One crank has to swing both hooks of a centrifuge's lid lock together. This part joins the crank to the hooks' lower arms. Positions are given at mid-travel, from the left arm's pin.
- Arms: each carries a shoulder 8 mm across and 6.15 mm long; the second is 253 mm to the right, level with the first. Both move on arcs of 30 mm radius, 9 mm to each side, and are lowest at mid-travel.
- Crank: its axis is 66.5 mm to the right and 1 mm up. A 5 mm pin circles it at 9 mm radius, always turning the same way, and is at its far left or far right when the hooks reach their ends.
- Hook pivots, 16 mm across, stand 30 mm above the arms' pins; keep clear of them.
- The crank's torque is 1.9 N m, which is 210 N at mid-travel and more toward the ends.
- Yearly need: 600.

The crank's pin moves up and down as well as sideways, and only the sideways part is wanted. An upright slot lets the rest go free. At mid-travel the pin stands 9 + 1 = 10 mm above the line of the arms' pins, or 9 - 1 = 8 mm below it. The slot is 27 mm long overall, so the pin can go 11 mm either way from its middle.

The rest is a straight bar, 16 mm high, with an 8.1 mm hole at each end. It passes well below the hook pivots. Round the slot it widens to 18 x 38 mm, which leaves 6.2 mm beside the slot and 5.5 mm above and below.

I laser-cut it from 4.76 mm S235 plate, which has 1.4 mm of play on the 6.15 mm shoulders. The longer arm of the bar, 186.5 mm, is pushed as a strut. It would buckle at π² x 210,000 x 144 / 186.5² = 8.6 kN, far above the 210 N at mid-travel. The crank could push that hard only within 1.5 degrees of its far left or right, so mild steel is enough.

CAD program (CadQuery, mm):

```python
"""Lock link. Its origin is midway between the end holes, 126.5 mm to the right of the left arm's pin; x points right and y up."""

import cadquery as cq

PLATE = 4.76
SHOULDER_D = 8
LOCK_X = 126.5
THROW = 9
CRANK_X = -60

crank = (
    cq.Workplane("XY", origin=(CRANK_X, 0, 0))
    .box(18, 38, PLATE, centered=(True, True, False))
    .edges("|Z")
    .fillet(5)
)

link = (
    cq.Workplane("XY")
    .slot2D(2 * LOCK_X + 16, 16)
    .extrude(PLATE)
    .union(crank)
)

link = (
    link.cut(
        cq.Workplane("XY", origin=(CRANK_X, 0, 0))
        .slot2D(2 * THROW + 9, 5.6, 90)
        .extrude(PLATE)
    )
    .cut(
        cq.Workplane("XY")
        .pushPoints([(-LOCK_X, 0), (LOCK_X, 0)])
        .circle((SHOULDER_D + 0.1) / 2)
        .extrude(PLATE)
    )
)

result = link
```
